A magazine for wooden pallets is loaded by fork truck between its two front posts. Each post stands on a 12 mm foot plate and ends 2,720 mm above the floor under a cap. Cross beams 80 mm square meet its rear face at 150 and 2,450 mm, a 60 mm diagonal brace at 1,880 mm, and a roof pad 80 mm wide at 2,645 mm. The overhanging stack puts about 1.1 kN on each post, and trucks may brush it. One post carries an emergency stop, 40 mm wide, centred 1,200 mm up and held by two M4 screws 96 mm apart. Twelve posts a year.

With 1.1 kN on it, strength is not the question; matching its neighbours and standing a knock are. An 80 × 80 × 5 mm hollow section in S235 gives the beams and the roof pad a face of their own width, so they meet it end to face with no cut-outs. The corners are rounded to 10 mm, which leaves 60 mm flat; along the sides of the beams and the pad the weld fills the groove over the radius.

The tube is sawn square to 2,708 mm, which with the 12 mm foot brings its top to 2,720. Two M4 threads for the stop button are tapped through the wall, 1,188 ± 48 mm from the lower end. The 5 mm wall gives seven turns of thread, so no insert is needed, and the box sits on the flat between the corner radii.

Only one post uses these threads. Both are still drilled, so that there is one piece to stock and no way to mix them up.

CAD program (build123d, mm):

```python
"""Near post, one of the two at the front. Its lower end is z = 0, 12 above the floor; its rear face looks to +Y."""

from build123d import *

def pair(dx, dy=0):
    return [(-dx / 2, -dy / 2), (dx / 2, dy / 2)]


TUBE_80 = (80, 80, 5)
PITCH = {4: 0.7, 5: 0.8, 6: 1, 8: 1.25, 10: 1.5, 12: 1.75, 14: 2, 16: 2, 20: 2.5, 24: 3}
POST_TOPS = (2720, 2900)
MAGAZINE_FOOT = (200, 100, 12)
BUTTON_BOLTS = (pair(0, 150), pair(0, 96))
LINE_BUTTON_Z = 1200
UNDER = (Align.CENTER, Align.CENTER, Align.MAX)
WAYS = {"+X": ((0, 1, 0), (1, 0, 0)), "-X": ((0, -1, 0), (-1, 0, 0)), "+Y": ((-1, 0, 0), (0, 1, 0)),
        "-Y": ((1, 0, 0), (0, -1, 0)), "+Z": ((1, 0, 0), (0, 0, 1)), "-Z": ((1, 0, 0), (0, 0, -1))}


def at(x, y, z, way="+Z", turn=0):
    """A place whose z points that way; lying down, its y points up."""
    return Plane((x, y, z), *WAYS[way]).location * Rot(0, 0, turn)


def box_tube(section, length, mitres=(0, 0)):
    """An EN 10219 hollow section along z."""
    w, h, wall = section
    with BuildPart() as piece:
        with BuildSketch(Plane.XY.offset(-w * any(mitres))):
            RectangleRounded(w, h, 2 * wall)
            RectangleRounded(w - 2 * wall, h - 2 * wall, wall, mode=Mode.SUBTRACT)
        extrude(amount=length + 2 * w * any(mitres))
        if any(mitres):
            split(bisect_by=Plane(Pos(0, 0, 0) * Rot(0, -mitres[0], 0)), keep=Keep.TOP)
            split(bisect_by=Plane(Pos(0, 0, length) * Rot(0, -mitres[1], 0)), keep=Keep.BOTTOM)
    return piece.part


def drilled(blank, holes=(), blind=()):
    """Holes (place, d, depth) go down from their places; a blind tapped one has its core drilled three pitches deeper."""
    with BuildPart() as piece:
        add(blank)
        for place, d, depth in [*holes, *blind]:
            with Locations(place):
                Cylinder(d / 2, depth, align=UNDER, mode=Mode.SUBTRACT)
        for place, d, depth in blind:
            core = (d - PITCH[d]) / 2
            with Locations(place):
                Cylinder(core, depth + 3 * PITCH[d], align=UNDER, mode=Mode.SUBTRACT)
            with Locations(place * Pos(0, 0, -depth - 3 * PITCH[d])):
                Cone(0, core, 0.6 * core, align=UNDER, mode=Mode.SUBTRACT)
    return piece.part


section = TUBE_80
length = POST_TOPS[0] - MAGAZINE_FOOT[2]
foot = MAGAZINE_FOOT[2]

result = drilled(box_tube(section, length), [(at(section[0] / 2, 0, LINE_BUTTON_Z - foot + v, "+X"), 4, section[2]) for _, v in BUTTON_BOLTS[1]])
```
